Please design the guard of a 48 g indoor quadcopter. It rings the four propellers and carries camera and antenna. Datum: aircraft centre, on the underside of the frame plate; z up, nose to -y.

- Motor pads at (±27.6, ±27.6), z = 0. Three M1.4 × 5 screws on a 6.6 circle, one on the outward diagonal, rise through guard, 2 mm plate and 2 mm threaded foot. Each pad has a 3.4 centre hole; keep 2 mm open under the shaft.
- Propellers 39.8 across, tips at z = 11 to 12.3.
- Camera 14 wide, M2 pivot screws at y = -40.3, z = 23.3. At level, a 1.2 screw on its right sits 5.5 below and 0.7 behind; it must stop the tilt at 0 and 35°.
- Antenna: 3.3 rubber stem, leaning back 30° through y = 53.8, z = 27.7.
- Battery below: x ±9.5, y ±34.

It hits walls at 3 m/s (0.22 J). 20,000 a year, under USD 2 each.

The guard has to bend and spring back, at low cost. Polypropylene does that, and one injection moulding joins ring, camera mount and antenna tower.

- The band is 1.5 mm thick and 4.6 mm tall, up to z = 12.7, so it covers the tips with 1.3 mm around them.
- Each motor seat is 1.4 mm thick. That leaves 5 - 1.4 - 2 = 1.6 mm of screw in the foot. A 3 mm pip centres the seat in the pad's hole and is bored 2 mm.
- Two struts a seat, 60° either side of the outward diagonal, curve up 8 mm to the band. They leave the middle free for the battery.
- The cheeks are 1.6 mm thick on flat gussets. An arc slot 1.4 mm wide in the right one guides the stop screw. Each cheek needs a slide in the mould.
- The collar is drilled to 3.0 mm afterwards, and squeezes the stem by 0.3 mm.

The part in CadQuery (millimetres):

```python
"""Guard. z = 0 lies 11.5 below the brief's datum: the frame plate's underside is at PLATE_Z."""

import math
import cadquery as cq


def cos(degrees):
    return math.cos(math.radians(degrees))


def sin(degrees):
    return math.sin(math.radians(degrees))


def tan(degrees):
    return math.tan(math.radians(degrees))


def both_sides(half):
    """A closed outline from its right half."""
    return [*half, *((-x, y) for x, y in reversed(half))]


ARM = 39  # centre to motor: a 78 diagonal
MOTOR_XY = ARM * cos(45)
PLATE_Z, PLATE_T = 11.5, 2
DECK = PLATE_Z + PLATE_T
ROTORS = {"rear left": (45, 1), "rear right": (135, -1), "front right": (225, 1), "front left": (315, -1)}  # arm's bearing; 1 turns anticlockwise
MOTOR_PCD = 6.6
MOTOR_SCREW_HOLE = 1.6
CLIP_ROOM = 3.4  # under each shaft
GUARD_TOP, BAND_H, BAND_T, BAND_EDGE, BAND_DRAFT = DECK + 10.7, 4.6, 1.5, 0.3, 1
GUARD_BOTTOM = GUARD_TOP - BAND_H
SHOULDER = GUARD_TOP - BAND_EDGE  # the band's widest line
BAND_LEAN = (SHOULDER - GUARD_BOTTOM) * tan(BAND_DRAFT)
LOBE_R, SIDE_X, FRONT_Y, REAR_R = 21.2, 44.2, 37.5, 15
REAR_RISE = math.sqrt((LOBE_R + REAR_R) ** 2 - MOTOR_XY**2)  # from the rear motors to the centre of the hollow arc
HUB_R, HUB_T, HUB_BLEND = 6.3, 1.4, 1.5
PIP_D, PIP_H, PIP_LEAD_IN, PIP_BORE = CLIP_ROOM - 0.4, 0.7, 0.2, 2  # centres each hub under its pad, and is open under the shaft
STRUT_ANGLE, STRUT_W, STRUT_T, STRUT_DRAFT, STRUT_FROM, STRUT_FLAT = 60, 3, 1.7, 2, 4, 12
RAMP_X, RAMP_H = 4.4, 1.4  # from the front bar up to each cheek
CHEEK_X, CHEEK_T, CHEEK_R, CHEEK_DRAFT, CHEEK_FLARE = 7, 1.6, 2.5, 0.6, 0.7  # 14 mm nano camera mount
CHEEK_FRONT, CHEEK_REAR, GUSSET_T = -48.6, -37.9, 1.2
PIVOT_Y, PIVOT_Z, PIVOT_HOLE = -40.3, GUARD_TOP + 10.6, 2.2
STOP_BELOW, STOP_BEHIND, STOP_SLOT = 5.5, 0.7, 1.4  # from the pivot: a screw in the camera runs in an arc slot of the right cheek
TOWER_LEAN, COLLAR_Y, COLLAR_Z, COLLAR_FOOT = 30, 53.8, GUARD_TOP + 15, GUARD_TOP + 7.8
TOWER_FOOT = [(6, 37.6), (11, 41.6), (11, 42.6), (4, 43.5)]  # half the outline on the band
TOWER_HEAD = [(1.6, -3), (3.2, -1.2), (3.2, 1.6), (1.6, 3)]  # half the collar, about the antenna
TOWER_HOLLOW = [(5.3, 40.2), (8.6, 43.5), (8.6, 52)]  # behind the legs
TOWER_HOLLOW_TOP = [(3.3, 46.2), (5.4, 48.8), (5.4, 54)]
LEG_ROOT = [(6.3, 38), (10.8, 41.6), (10.8, 42.5), (8.2, 42.8), (6.1, 40.7)]  # a knee under each leg runs down into the band
LEG_KEEL = [(7, 38.5), (9.6, 40.4), (9.4, 40.7), (8.2, 39.7), (6.9, 38.8)]
WINDOW = [(6.2, 33), (5.9, 39.4), (3.9, 43.9), (2.5, 45.7), (1, 46.4)]
SILL_H, SILL_ARC, SHUT_OFF = 0.8, 60, 3  # the band rises to a sill between the tower's legs
TILT_MOST = 35
CASE_SCREW_D = 1.2
STEM_D = 3.3
STEM_GRIP = 0.3
COLLAR_L, COLLAR_D, COLLAR_POCKET, COLLAR_LEAD_IN = 5.5, 5.6, 4.8, 0.3

ON_COLLAR = cq.Plane((0, COLLAR_Y, COLLAR_Z), (1, 0, 0), (0, tan(TOWER_LEAN), 1))


def level(z):
    return cq.Workplane("XY", origin=(0, 0, z))


def about_z(body, angle):
    return body.rotate((0, 0, 0), (0, 0, 1), angle)


def guard_plan(z, grow):
    """The guard's inner face seen from above, moved outward by grow."""
    r, side, front = LOBE_R + grow, SIDE_X + grow, FRONT_Y + grow
    share = r / (LOBE_R + REAR_R)
    nose = (MOTOR_XY - math.sqrt(r**2 - (front - MOTOR_XY) ** 2), -front)
    waist = MOTOR_XY - math.sqrt(r**2 - (side - MOTOR_XY) ** 2)
    tail = (MOTOR_XY * (1 - share), MOTOR_XY + REAR_RISE * share)
    return (
        level(z)
        .moveTo(-nose[0], nose[1])
        .lineTo(*nose)
        .threePointArc((MOTOR_XY, -MOTOR_XY - r), (side, -waist))
        .lineTo(side, waist)
        .threePointArc((MOTOR_XY, MOTOR_XY + r), tail)
        .threePointArc((0, MOTOR_XY + REAR_RISE - REAR_R + grow), (-tail[0], tail[1]))
        .threePointArc((-MOTOR_XY, MOTOR_XY + r), (-side, waist))
        .lineTo(-side, -waist)
        .threePointArc((-MOTOR_XY, -MOTOR_XY - r), (-nose[0], nose[1]))
        .close()
        .val()
    )


def outline(workplane, points):
    return workplane.polyline(points).close().val()


def ruled_loft(*wires):
    return cq.Workplane(obj=cq.Solid.makeLoft(list(wires), True))


def turned(points, angle=360):
    """A half section (radius, z), revolved about z."""
    return cq.Workplane("XZ").polyline(points).close().revolve(angle, (0, 0, 0), (0, 1, 0))


def guard_room():
    """What the band encloses."""
    return ruled_loft(*(guard_plan(z, grow) for z, grow in ((GUARD_BOTTOM, -BAND_LEAN), (SHOULDER, 0), (GUARD_TOP, BAND_EDGE))))


def guard_bowl(depth):
    """The room over one hub and its struts, down to depth under their upper face."""
    r, z = LOBE_R - BAND_LEAN + depth * BAND_T / STRUT_T, PLATE_Z - depth
    bowl = (
        cq.Workplane("XZ")
        .moveTo(r, GUARD_BOTTOM)
        .lineTo(0, GUARD_BOTTOM)
        .lineTo(0, z)
        .lineTo(STRUT_FLAT, z)
        .tangentArcPoint((r, GUARD_BOTTOM), relative=False)
        .close()
        .revolve(360, (0, 0, 0), (0, 1, 0))
    )
    return about_z(bowl, 180)


def guard_hub():
    """The seat under one motor pad, with its two struts; +x points outward."""
    low, keel = PLATE_Z - HUB_T, PLATE_Z - STRUT_T
    flare = (GUARD_BOTTOM - keel) * tan(STRUT_DRAFT)
    strut = (
        cq.Workplane("YZ", origin=(STRUT_FROM, 0, 0))
        .polyline(both_sides([(STRUT_W / 2, keel), (STRUT_W / 2 + flare, GUARD_BOTTOM)]))
        .close()
        .extrude(LOBE_R + 2 * BAND_T)
    )
    struts = about_z(strut, STRUT_ANGLE).union(about_z(strut, -STRUT_ANGLE))
    struts = struts.intersect(guard_bowl(STRUT_T)).cut(guard_bowl(0))

    tab = level(low).rect(HUB_R + 2 * HUB_BLEND, STRUT_W, centered=(False, True)).extrude(HUB_T)
    seat = level(low).circle(HUB_R).extrude(HUB_T)
    for angle in (STRUT_ANGLE, -STRUT_ANGLE):
        seat = seat.union(about_z(tab, angle))
    seat = (
        seat.edges("|Z")
        .filter(lambda e: abs(math.hypot(e.Center().x, e.Center().y) - HUB_R) < 0.01 and abs(e.Center().y) > 0.01)
        .fillet(HUB_BLEND)
    )

    pip = turned([(0, PLATE_Z), (PIP_D / 2, PLATE_Z), (PIP_D / 2, PLATE_Z + PIP_H - PIP_LEAD_IN), (PIP_D / 2 - PIP_LEAD_IN, PLATE_Z + PIP_H), (0, PLATE_Z + PIP_H)])
    holes = (
        level(low)
        .circle(PIP_BORE / 2)
        .polarArray(MOTOR_PCD / 2, 0, 360, 3)
        .circle(MOTOR_SCREW_HOLE / 2)
        .extrude(HUB_T + PIP_H)
    )
    return struts.union(seat).union(pip).cut(holes)


def about_pivot(radius, angle):
    """A point on (y, z)."""
    return (PIVOT_Y + radius * cos(angle), PIVOT_Z + radius * sin(angle))


def guard_cheek():
    """The camera's left cheek, with its flared foot."""
    top = PIVOT_Z + CHEEK_R + 1
    outer = CHEEK_X + CHEEK_T

    def lean(z):
        return (PIVOT_Z - z) * tan(CHEEK_DRAFT)

    side = (
        cq.Workplane("YZ")
        .moveTo(*about_pivot(CHEEK_R, 2))
        .threePointArc(about_pivot(CHEEK_R, 77), about_pivot(CHEEK_R, 152))
        .lineTo(CHEEK_FRONT, GUARD_TOP)
        .lineTo(CHEEK_REAR + 0.2, GUARD_TOP)
        .close()
        .moveTo(PIVOT_Y, PIVOT_Z)
        .circle(PIVOT_HOLE / 2)
        .extrude(2 * CHEEK_X)
    )
    drafted = (
        cq.Workplane("XZ")
        .polyline([(CHEEK_X - lean(GUARD_TOP), GUARD_TOP), (outer + lean(GUARD_TOP), GUARD_TOP), (outer + lean(top), top), (CHEEK_X - lean(top), top)])
        .close()
        .extrude(-CHEEK_FRONT + 1)
    )
    foot = (
        cq.Workplane("XZ", origin=(0, CHEEK_REAR - 1.2, 0))
        .polyline([(outer - 0.2, GUARD_TOP), (outer + CHEEK_FLARE, GUARD_TOP), (outer - 0.2, GUARD_TOP + CHEEK_FLARE + 0.2)])
        .close()
        .extrude(CHEEK_REAR - CHEEK_FRONT - 2)
    )
    ramp = (
        cq.Workplane("XZ", origin=(0, -FRONT_Y - BAND_EDGE, 0))
        .polyline([(RAMP_X, GUARD_TOP), (CHEEK_X + 0.2, GUARD_TOP), (CHEEK_X + 0.2, GUARD_TOP + RAMP_H)])
        .close()
        .extrude(BAND_T - 2 * BAND_EDGE)
    )
    return side.intersect(drafted).union(foot).union(ramp)


def tower_window():
    return level(SHOULDER).polyline(both_sides(WINDOW)).close().extrude(COLLAR_Z - SHOULDER, taper=-SHUT_OFF)


def tower_hollow():
    hollow = ruled_loft(
        outline(level(SHOULDER), both_sides(TOWER_HOLLOW)),
        outline(level(COLLAR_FOOT), both_sides(TOWER_HOLLOW_TOP)),
    )
    pocket = (  # the collar ends square to the antenna
        cq.Workplane(ON_COLLAR)
        .workplane(offset=-COLLAR_L)
        .center(0, -COLLAR_POCKET / 2)
        .rect(COLLAR_POCKET, 2 * COLLAR_POCKET, centered=(True, False))
        .val()
    )
    return hollow.union(cq.Workplane(obj=cq.Solid.extrudeLinear(pocket, [], cq.Vector(0, 0, -COLLAR_L))))


def guard_tower():
    tower = ruled_loft(
        outline(level(SHOULDER), both_sides(TOWER_FOOT)),
        outline(cq.Workplane(ON_COLLAR), both_sides(TOWER_HEAD)),
    )
    collar = cq.Workplane(ON_COLLAR).circle(COLLAR_D / 2).extrude(-COLLAR_L)
    return tower.union(collar).cut(tower_hollow()).cut(tower_window())


def tower_sill():
    front, back = REAR_R - BAND_EDGE, REAR_R - BAND_T + BAND_EDGE
    sill = turned([(back, GUARD_TOP), (front, GUARD_TOP), (front - 0.2, GUARD_TOP + SILL_H), (back + 0.1, GUARD_TOP + SILL_H)], SILL_ARC)
    return about_z(sill, -90 - SILL_ARC / 2).translate((0, MOTOR_XY + REAR_RISE, 0))


def stop_slot():
    """The stop screw's way from level to full tilt, through the right cheek."""
    radius = math.hypot(STOP_BELOW, STOP_BEHIND)
    level_at, play = -math.degrees(math.atan2(STOP_BELOW, STOP_BEHIND)), math.degrees(((STOP_SLOT - CASE_SCREW_D) / 2 - 0.02) / radius)
    start, end = level_at - TILT_MOST + play, level_at - play
    middle = (start + end) / 2
    inner, outer = radius - STOP_SLOT / 2, radius + STOP_SLOT / 2
    return (
        cq.Workplane("YZ", origin=(-CHEEK_X + 0.5, 0, 0))
        .moveTo(*about_pivot(outer, start))
        .threePointArc(about_pivot(outer, middle), about_pivot(outer, end))
        .tangentArcPoint(about_pivot(inner, end), relative=False)
        .threePointArc(about_pivot(inner, middle), about_pivot(inner, start))
        .tangentArcPoint(about_pivot(outer, start), relative=False)
        .close()
        .extrude(-CHEEK_T - 1)
    )


def guard_moulding():
    guard = ruled_loft(*(guard_plan(z, BAND_T + grow) for z, grow in ((GUARD_BOTTOM, -BAND_LEAN), (SHOULDER, 0), (GUARD_TOP, -BAND_EDGE))))

    # gussets under the cheeks
    inner, nose = CHEEK_X - 0.2, -MOTOR_XY - LOBE_R - BAND_T + 0.4
    gusset = (
        level(GUARD_TOP)
        .polyline([(inner, CHEEK_FRONT - 0.2), (MOTOR_XY - 1, nose), (MOTOR_XY - 1, -FRONT_Y - 0.1), (inner, -FRONT_Y - 0.1)])
        .close()
        .extrude(-GUSSET_T)
    )
    guard = guard.union(gusset).union(gusset.mirror("YZ")).cut(guard_room())

    cheek = guard_cheek()
    guard = guard.union(cheek).union(cheek.mirror("YZ")).cut(stop_slot())

    knee = ruled_loft(outline(level(GUARD_BOTTOM + 0.3), LEG_KEEL), outline(level(SHOULDER), LEG_ROOT))
    guard = guard.union(guard_tower()).union(knee).union(knee.mirror("YZ"))
    guard = guard.union(tower_sill())

    hub = guard_hub().translate((ARM, 0, 0))
    for bearing, _ in ROTORS.values():
        guard = guard.union(about_z(hub, bearing))
    return guard


def make_guard():
    d = STEM_D - STEM_GRIP
    return (
        guard_moulding()
        .copyWorkplane(cq.Workplane(ON_COLLAR))
        .cskHole(d, d + 2 * COLLAR_LEAD_IN, 90, depth=2 * COLLAR_L)
    )


result = make_guard()
```
